The sheet-metal skirt round a robot vehicle's base comes off for service. At each end of the vehicle it is held at two points, and this part is one of them.

- It stands on the steel floor plate, whose top is 31 mm above the ground.
- Its outer face lies against the inside of the 1.5 mm skirt, 0.5 mm beyond the floor plate's edge.
- One M6 × 10 button screw comes from outside through a 6.6 mm hole in the skirt, 76 mm above the ground. Nobody can hold a nut behind it.
- When the vehicle is pushed by hand, up to 150 N may press inward at the screw's height on one part alone.
- Leads cross behind the skirt from 108 mm up. Stay below 100 mm.
- Wet workshop floor, 400 a year.

Since no hand reaches behind the skirt, the thread has to be in the part itself. Six millimetres of S235 give an M6 screw six full turns, and the steel welds straight to the floor plate. The outline is laser-cut, and the thread is tapped afterwards. Bare S235 would rust on a wet floor, so the tab is painted after welding, with a plug in the thread to keep the paint out.

The shape is an upside-down T. The upright is 24 mm wide and ends at 88 mm, 12 mm above the screw and clear of the leads. The foot is 68 mm wide and 12 mm high.

The push bends the tab about its foot. Just above the foot, 150 N × 33 mm on a section of 24 × 6 mm gives 34 MPa. At the weld, 150 N × 45 mm would give 47 MPa on the upright's width alone; the wide foot brings the mean down to 17 MPa. Its middle carries more than its ends, but even 47 MPa is only a fifth of the 235 MPa at which S235 yields. The foot also helps the tab to stand square while it is tacked.

The part in build123d (millimetres):

```python
"""Skirt tab, drawn lying flat: y is the height above the ground, and z runs through the thickness."""

from build123d import *

GROUND = 25  # clear under the chassis
POST_SCREW_X = 482
POST_SCREW_Z = (76, 177)
BUMPER_H = 21
JOINT_BLOCK_X = 454
FLOOR_T = 6
TAB_T = 6
FLOOR_TOP = GROUND + FLOOR_T
CUT = Mode.SUBTRACT
heights = POST_SCREW_Z[:1]
block_screw = False

with BuildPart() as post:
    with BuildSketch():
        reach = POST_SCREW_X - JOINT_BLOCK_X
        with Locations((0, FLOOR_TOP)):  # the foot, which is welded to the floor plate
            Rectangle(2 * reach + 12, 12, align=(Align.CENTER, Align.MIN))
        if block_screw:
            with Locations([(side * reach, GROUND + BUMPER_H / 2) for side in (-1, 1)]):
                Circle(3 / 2, mode=CUT)
        with Locations((0, FLOOR_TOP)):
            Rectangle(24, heights[-1] + 12 - FLOOR_TOP, align=(Align.CENTER, Align.MIN))
        with Locations([(0, z) for z in heights]):
            Circle(6 / 2, mode=CUT)
    extrude(amount=TAB_T)

result = post.part
```
